In a valve actuator, a pinion must swing an output shaft through 90° with up to 3 N m. Heights are from the case's floor: the pinion has 11 teeth of module 0.6, shifted by +0.35 module, on an axis 16.5 mm from the shaft's; the shaft ends in a 6 mm square, 4 mm high; a wheel runs at 7 mm, and a 9 mm worm lies across with its axis at 9.5 mm, 6 mm from the shaft's axis on the side away from the pinion. At each end of the swing the part presses a rubber pad, 4.5 mm high, between radii of 7.5 and 12.1 mm. It runs in grease at up to 155 °C, and 3,000 are made a year.

The centre distance gives 2 x 16.5 / 0.6 − 11 = 44 teeth for a full gear. A 90° swing needs only part of it, and 13 teeth leave one tooth pitch beyond each end. The straight flanks beside them press the pads.

The teeth carry 3,000 / 13.2 = 227 N. On a 6 mm face that bends them with about 180 MPa, at a form factor of 0.35, so I take 16MnCr5, hobbed and case-hardened. A shift of −0.35 module balances the pinion's.

The worm's underside is at 5 mm, so the full 6 mm thickness would hit it. Within a 15 mm circle the part is sunk to 4 mm, which leaves 1 mm clear.

The 13 mm hub has a broached square of 5.92 mm, pressed on the 6 mm shaft so that no play is added. The hub stays soft, so the press fit doesn't crack it.

The part in CadQuery (millimetres):

```python
"""Sector."""

from math import acos, cos, degrees, pi, radians, sin, tan
import cadquery as cq

SQUARE = 6
SQUARE_PILOT = 6.1
MODULE = 0.6
PRESSURE = 20
BACKLASH = 0.06
GEAR_TEETH = 44
SECTOR_TEETH = 13
SHIFT = 0.35
SECTOR_T, SECTOR_HUB_D, SECTOR_HUB_T, SECTOR_RECESS_D = 6, 13, 4, 15  # the hub is sunk to pass under the worm
SECTOR_SQUARE = SQUARE - 0.08  # pressed on
SECTOR_HALF = 180 * SECTOR_TEETH / GEAR_TEETH


def polar(r, angle):
    return r * cos(radians(angle)), r * sin(radians(angle))


def toothed_sector(teeth, shift=0, module=MODULE):
    """The outline of an involute gear's sector, with a tooth on +x."""
    r = module * teeth / 2
    base, root, tip = r * cos(radians(PRESSURE)), r + module * (shift - 1.25), r + module * (shift + 1)
    thickness = module * (pi / 2 + 2 * shift * tan(radians(PRESSURE))) - BACKLASH
    involute = lambda radius: tan(a := acos(min(1, base / radius))) - a
    half = lambda radius: degrees(thickness / (2 * r) + involute(r) - involute(radius))
    low = max(root, base)
    middle = (low + tip) / 2

    angle = -SECTOR_HALF
    outline = cq.Workplane("XY").lineTo(*polar(root, angle))
    for k in range(SECTOR_TEETH):
        at = 360 * (k - (SECTOR_TEETH - 1) / 2) / teeth
        start, end = at - half(low), at + half(low)
        outline = outline.threePointArc(polar(root, (angle + start) / 2), polar(root, start))
        if root < low:
            outline = outline.lineTo(*polar(low, start))
        outline = (
            outline.threePointArc(polar(middle, at - half(middle)), polar(tip, at - half(tip)))
            .threePointArc(polar(tip, at), polar(tip, at + half(tip)))
            .threePointArc(polar(middle, at + half(middle)), polar(low, end))
        )
        if root < low:
            outline = outline.lineTo(*polar(root, end))
        angle = end
    return outline.threePointArc(polar(root, (angle + SECTOR_HALF) / 2), polar(root, SECTOR_HALF)).close()


hub = cq.Workplane("XY").circle(SECTOR_HUB_D / 2).extrude(SECTOR_T)
square = cq.Workplane("XY").rect(SECTOR_SQUARE, SECTOR_SQUARE).extrude(SECTOR_T)

sector = (
    toothed_sector(GEAR_TEETH, -SHIFT)
    .extrude(SECTOR_T)
    .union(hub)
    .edges("|Z")
    .filter(lambda e: 0 < e.Center().x < SECTOR_HUB_D / 2 - 1)
    .fillet(0.8)
    .faces(">Z")
    .workplane(origin=(0, 0, SECTOR_T))
    .cboreHole(SQUARE_PILOT, SECTOR_RECESS_D, SECTOR_T - SECTOR_HUB_T)
    .cut(square)
)

result = sector
```
